The steering wheel of a ride-on machine is clamped endwise on its shaft, but the shaft's step is only 1.5 mm wide. The hub needs a proper seat there, in plain view of the driver.

1. Shaft: 17 mm through the hub, 20 mm below the step. The step can be placed 2 to 4 mm under the hub.
2. Hub: flat underside, 60 mm in diameter.
3. A rubber boot, 58 mm in diameter and open at the top, ends 4 mm below the hub. It doesn't turn and must not be touched. Drips should be kept out of it.
4. A screw clamps the hub with about 8 kN; a key takes the steering torque.
5. Wet hands and cleaning agents. 500 a year.

A flat ring between step and hub gives the hub a wide seat and roofs the boot as well. I laser-cut it from 3.04 mm stainless 304 and polish it: it is in sight and handled with wet hands, and paint would creep under the clamping force. The ring stands 1 mm proud of the hub, and a square laser-cut edge there can cut wet fingers: both outer edges are chamfered 0.3 mm before the ring is polished. Its face stays flat to 61.4 mm, so the 60 mm hub still bears fully.

The bore is 17.3 mm, so it slides over the 17 mm seat but rests on the step. The contact there is a narrow band, and 8,000 N / 79 mm² = 101 MPa is safe for this steel.

Outside it measures 62 mm. It shows as a bright 1 mm line round the hub and stands 2 mm beyond the boot, so drips fall outside the opening. With its thickness taken from the 4 mm gap, 1 mm remains above the boot. No keyway is needed, since the hub's own key carries the torque.

The part in FreeCAD (millimetres):

```python
"""Hub ring."""

import FreeCAD as App
import Part
from FreeCAD import Vector

SHEET = 3.04
WHEEL_SEAT_D = 17
HUB_RING_D = 62  # the bright ring on the shaft's shoulder, which the wheel is clamped to
EDGE_BREAK = 0.3  # cut edges that a hand meets are chamfered so much


def make_hub_ring():
    blank = ring(WHEEL_SEAT_D + 0.3, HUB_RING_D, SHEET)
    rims = [
        edge
        for edge in blank.Edges
        if isinstance(edge.Curve, Part.Circle) and abs(edge.Curve.Radius - HUB_RING_D / 2) < 1e-6
    ]
    return blank.makeChamfer(EDGE_BREAK, rims)


def ring(bore, outside, thickness):
    disc = Part.makeCylinder(outside / 2, thickness)
    hole = Part.makeCylinder(bore / 2, thickness + 2, Vector(0, 0, -1))
    return disc.cut(hole)


result = make_hub_ring()
Part.show(result)
```
